- Supports the rear bearing of a gearbox's output shaft, inside the oil space. It goes in behind the output wheel.
- Datum: the housing's two seat faces, in one plane, and the output axis. (x, y) is sideways and up; depths run rearward.
- Seats start 58 mm each side of the axis, with M8 threads at (±66, −11) and (±66, −39). 6 mm dowels stand at (±66, −25).
- Bearing 35 x 72 x 17: rear face at 20 mm depth, then a 1 mm shim of 56 x 72. Axial play 0.2 mm.
- Behind it, a pinion starts at 28 mm depth on the axis.
- A countershaft runs 66 mm below the axis, up to 15 mm in radius. Its wheel lies behind the bridge: the 40 mm hub starts at 26 mm depth, and the teeth, 58 mm in radius, at 30 mm.
- Load: 6.8 kN radial in any direction, 1 kN rearward thrust.
- 3,000 a year.

The load lies mostly in the plane of the seats, so a flat web with a bearing boss in the middle suits it. It is sand-cast in iron, with 1.5° of draft, and milled.

The boss has 7 to 8 mm of wall round the 72 mm bore. The bore is 21.2 mm deep: 20 to the bearing's rear face, 1 for the shim and 0.2 for play. A 3.8 mm lip behind the shim takes the thrust, and its 60 mm opening lets oil through. At 25 mm deep, the boss stays 3 mm clear of the pinion and 5 mm clear of the countershaft wheel's teeth.

The web is 16 mm thick, milled to 12 mm at both ends to give the screw heads flat seats. Four M8 screws at about 17 kN each, with friction of 0.15, hold 10 kN against the 6.8 kN load. The dowel holes are a 6.02 mm slip fit, so the dowels set the position and the bridge still lifts off.

The model, in CadQuery:

```python
"""Bearing bridge. Sizes named _Z count forward from the face of the gearbox's output flange."""

from math import radians, tan
import cadquery as cq

MESH_2_Z = -53
HUB_2_LENGTH = 44
B6207_D, B6207_WIDTH = 72, 17
OUTPUT_SHIM_WIDTH = 1
DOWEL_SLIP = 6.02
CLEARANCE = {6: 6.6, 8: 9}
LEAD_L, LEAD_ANGLE = 1.5, 30  # at the mouth of each bored seat
TAPER = 1.5
BLEND = 3
BOSS_WALL = 8
BRIDGE_Z, BRIDGE_T, BRIDGE_WEB, BRIDGE_H, BRIDGE_EDGE, BRIDGE_LIP_D = -76, 12, 16, 25, 8.5, 60
BRIDGE_X = 66
BRIDGE_Y = -25
BRIDGE_PITCH = 28
BRIDGE_PAD_W = 22
BRIDGE_DOWELS = [(side * BRIDGE_X, BRIDGE_Y) for side in (1, -1)]
BRIDGE_SCREWS = [(x, y + way * BRIDGE_PITCH / 2) for x, y in BRIDGE_DOWELS for way in (1, -1)]
SPACER_WIDTH = 4
SPACER_Z = MESH_2_Z - HUB_2_LENGTH / 2
REAR_Z = SPACER_Z - SPACER_WIDTH - B6207_WIDTH  # back of the output shaft
END_PLAY = 0.2
BRIDGE_SEAT_H = BRIDGE_Z - REAR_Z + OUTPUT_SHIM_WIDTH + END_PLAY


def bored(d, mouth, floor):
    """A seat along +Z with its lead-in."""
    return (
        cq.Workplane("XZ")
        .polyline([
            (0, mouth),
            (d / 2 + LEAD_L * tan(radians(LEAD_ANGLE)), mouth),
            (d / 2, mouth + LEAD_L),
            (d / 2, floor),
            (0, floor),
        ])
        .close()
        .revolve(360, (0, 0, 0), (0, 1, 0))
    )


def bridge_casting(stock=0):
    """The web that carries the rear output bearing. Z runs rearward from the seat faces, on the output axis."""
    web = (
        cq.Workplane("XY", origin=(0, BRIDGE_Y, -stock))
        .rect(2 * BRIDGE_X, BRIDGE_PITCH)
        .offset2D(BRIDGE_EDGE)
        .extrude(BRIDGE_WEB + stock, taper=TAPER)
    )
    # the boss has its seam at +Y, clear of the web
    boss = (
        cq.Workplane(cq.Plane(origin=(0, 0, -stock), xDir=(0, 1, 0), normal=(0, 0, 1)))
        .circle(B6207_D / 2 + BOSS_WALL)
        .extrude(BRIDGE_H + stock, taper=TAPER)
    )
    # blend the boss into the upper edge and the rear face of the web
    boss_r = B6207_D / 2 + BOSS_WALL + 1
    return (
        web.union(boss)
        .edges(cq.selectors.BoxSelector((-boss_r, -boss_r, 1), (boss_r, 0, BRIDGE_WEB + 1)))
        .fillet(BLEND)
        .faces(">Z")
        .edges()
        .fillet(2)
    )


pads = (
    cq.Workplane("XY", origin=(0, 0, BRIDGE_T))
    .pushPoints(BRIDGE_DOWELS)
    .rect(BRIDGE_PAD_W, 2 * BRIDGE_PITCH)
    .extrude(BRIDGE_WEB)
)

bridge = (
    bridge_casting()
    .cut(bored(B6207_D, 0, BRIDGE_SEAT_H))
    .cut(pads)
    .copyWorkplane(cq.Workplane("XY", origin=(0, 0, BRIDGE_H)))
    .pushPoints([(0, 0)])
    .hole(BRIDGE_LIP_D)
    .pushPoints(BRIDGE_DOWELS)
    .hole(DOWEL_SLIP)
    .pushPoints(BRIDGE_SCREWS)
    .hole(CLEARANCE[8])
)

result = bridge
```
